Background: on each arm of a flying toy a small motor stands upright in an open seat. It needs a cover that keeps it there and hides its wiring. Heights are from the floor, distances inboard from the rotor's axis.

- Motor: axis 17.5 inboard, 12 mm can with flats 10 apart, top at 59.5. A 4 mm boss ends at 60.5; two solder tags, 3.4 either side, end at 62.
- Seat: 12.6 wide, top at 53, from 10.2 to 22.7 inboard, then 10 wide at the same height to 25.1.
- Beam beyond it, to 38 inboard: 10.2 wide, underside at 36.7, top at 46.8. Wires rise from an 8 mm wide well in its top.
- The propeller sweeps past at 71.
- The can reaches 95 °C in a long climb; air must get in and out.
- It goes on from above after soldering, without screws, and must stay on when a thumb pushes its top sideways with 3 N.
- Quantity: 180,000 a year.

Barbs and an open back would need slides if the mould opened upward. This hood is drawn along the arm instead, so two halves form everything. It is ABS with 1.1 mm walls.

Two cheeks straddle the beam, and barbs catch about 0.7 mm under its edges. A tall hood held only there could rock and let go. A bridge between the cheeks therefore lies on the beam's top and hugs its upper edges. A 7 mm notch in it lets the wires up.

Inside the roof a rib stands 0.3 mm above the motor's boss, so the motor can't climb out of its seat. A step in the rib beside the boss stops the cover from sliding off along the arm.

The back slopes and stays open for air, and the lower edge is cut away round the outer half of the can. The roof ends at 68 mm, 3 mm under the propeller. The cheeks clear the hot can by only about 0.2 mm, so a long climb should be tested.

The model, in build123d:

```python
"""Motor cover."""

import math
from build123d import *

WALL = 1.3
SHUT_OFF = 3
FILLET, ROOT_FILLET = 0.65, 0.5              # inside corners where walls meet, and at the roots of ribs and bosses
ROD = 5
ROD_Z = 40.5
ROD_LO = ROD_Z - ROD / 2
SLEEVE_LO = ROD_LO - WALL
MODULE = 0.5
PINION_TEETH = 10
GEAR_TEETH = 60
CENTRES = MODULE * (PINION_TEETH + GEAR_TEETH) / 2
MOTOR_L = 25
MOTOR_Z = 34.5
MOTOR_BOSS = 1
POD_HALF, SEAT_TOP, SEAT_END = 6.25, 53, -22.7
BEAM_X = -38
BEAM_HALF = 5.1
BEAM_TOP = 46.8
COVER_Z, COVER_TOP, COVER_END, COVER_WALL = 34.8, 68, -12.6, 1.1
BRIDGE_TOP, NOTCH_W, BARB = 48, 7, 0.7       # the bridge between the cover's cheeks, the wires' notch in it, and how far the barbs catch
CHEEK_FILLET = 0.3                           # of bridge and barbs: a quarter of the wall, which leaves no sink and clears the beam
SLOPE_FOOT, SLOPE_TOP, WINDOW_X, BARB_END = -33.5, -25.5, -18, -25.3


def rise(length, angle):
    return length * math.tan(math.radians(angle))


def cover_outline():
    """The cover from the side: shoulder, slope, top, and the window that shows the motor's can."""
    motor_top = MOTOR_Z + MOTOR_L + 0.1
    steps = [(BEAM_X - 0.2, BARB_END - 0.3, COVER_Z), (BARB_END, SEAT_END - 0.1, SLEEVE_LO + 0.1), (SEAT_END - 0.1, WINDOW_X, SEAT_TOP + 0.1), (WINDOW_X, COVER_END, motor_top)]
    lower_edge = [corner for start, end, z in steps for corner in ((start, z), (end, z + rise(end - start, SHUT_OFF)))]
    return [*lower_edge, (COVER_END, COVER_TOP - 0.2), (SLOPE_TOP, COVER_TOP), (SLOPE_FOOT, BRIDGE_TOP + 0.25), (BEAM_X - 0.2, BRIDGE_TOP)]


def cover_room():
    """The room between the cover's cheeks; it narrows toward the closed end, and its corners are round."""
    with BuildPart() as room:
        with BuildSketch(Plane.YZ.offset(BEAM_X - 0.2)):
            with Locations((0, COVER_TOP - COVER_WALL + 0.1)):
                Rectangle(2 * BEAM_HALF + 0.7, COVER_TOP - COVER_Z + 4, align=(Align.CENTER, Align.MAX))
        extrude(amount=COVER_END - COVER_WALL - BEAM_X + 0.2, taper=0.6)
        fillet(room.edges().filter_by(lambda edge: edge.center().X > BEAM_X and edge.center().Z > COVER_Z), FILLET)
    return room.part


def cover_notch():
    """The wires' way up through the bridge."""
    with BuildPart() as notch:
        with BuildSketch(Plane.YZ.offset(SLOPE_FOOT + 0.1)):
            with Locations((0, (BEAM_TOP + BRIDGE_TOP) / 2)):
                Rectangle(NOTCH_W, 3)
        extrude(amount=SEAT_END + 1 - SLOPE_FOOT, taper=-SHUT_OFF)
    return notch.part


def along_cheeks(cover, low, high, beyond=0):
    """The long edges inside the cover between two heights."""
    return cover.edges().filter_by_position(Axis.Z, low, high).filter_by(lambda edge: abs(edge.tangent_at().X) > 0.99 and abs(edge.center().Y) > beyond)


room, notch, cheek = cover_room(), cover_notch(), BEAM_HALF + 0.35
with BuildPart() as cover:
    with BuildSketch(Plane.YZ.offset(BEAM_X - 0.2)):
        with Locations((0, COVER_TOP)):
            Rectangle(2 * (cheek + COVER_WALL), 2 * COVER_TOP - 2 * COVER_Z + 2)
    extrude(amount=COVER_END - BEAM_X + 1, taper=0.6)
    add(room, mode=Mode.SUBTRACT)
    # A rib stands 0.3 over the motor's rear bearing and keeps it in; its step beside the bearing keeps the cover from sliding off
    for z, end in ((MOTOR_Z + MOTOR_L + MOTOR_BOSS + 0.3, -CENTRES - 3), (MOTOR_Z + MOTOR_L + 0.4, -CENTRES + 2.2)):
        with BuildSketch(Plane.YZ.offset(COVER_END - 0.5)):
            with Locations((0, z)):
                Rectangle(1.2, COVER_TOP - z - 0.5, align=(Align.CENTER, Align.MIN))
        extrude(amount=end - COVER_END + 0.5, taper=0.6)
    flanks = cover.faces().filter_by(lambda face: 0.3 < abs(face.center().Y) < 1 and abs(face.normal_at().Y) > 0.9)
    fillet(flanks.edges().filter_by(lambda edge: edge.center().X > COVER_END - COVER_WALL - 0.1 or edge.center().Z > COVER_TOP - COVER_WALL - 0.7), ROOT_FILLET)
    # A bridge ties the cheeks together; it lies on the beam, and hugs its upper edges, so that the cover can't rock
    for x, less in ((BEAM_X - 0.2, 0.13), (BARB_END, 0)):
        key, under = BEAM_HALF - 0.1 + less, BEAM_TOP + 0.05 + less
        half = [(cheek + 0.5, BRIDGE_TOP + 0.45 - less), (cheek + 0.5, under - 2.4), (key, under - 1), (key, under)]
        with BuildSketch(Plane.YZ.offset(x)):
            Polygon(*[(-y, z) for y, z in half], *half[::-1], align=None)
    loft()
    fillet(along_cheeks(cover, BEAM_TOP, BRIDGE_TOP + 0.5), CHEEK_FILLET)
    add(notch, mode=Mode.SUBTRACT)
    # Barbs snap under the beam
    for side in (-1, 1):
        for x, less in ((BEAM_X - 0.2, 0.13), (BARB_END, 0)):
            tip, top = BEAM_HALF - BARB - 0.05 + less, SLEEVE_LO - 0.05 - less
            barb = [(cheek + 0.7, COVER_Z - 0.2), (cheek + 0.7, top), (tip, top), (tip, SLEEVE_LO - 0.5), (BEAM_HALF + 0.8 + less, COVER_Z - 0.2)]
            with BuildSketch(Plane.YZ.offset(x)):
                Polygon(*[(side * y, z) for y, z in barb][::side], align=None)
        loft()
    fillet(along_cheeks(cover, SLEEVE_LO - 0.2, SLEEVE_LO, BEAM_HALF), CHEEK_FILLET)
    with BuildSketch(Plane.XZ):
        Polygon(*cover_outline(), align=None)
    extrude(amount=2 * POD_HALF, both=True, mode=Mode.INTERSECT)

result = cover.part
```
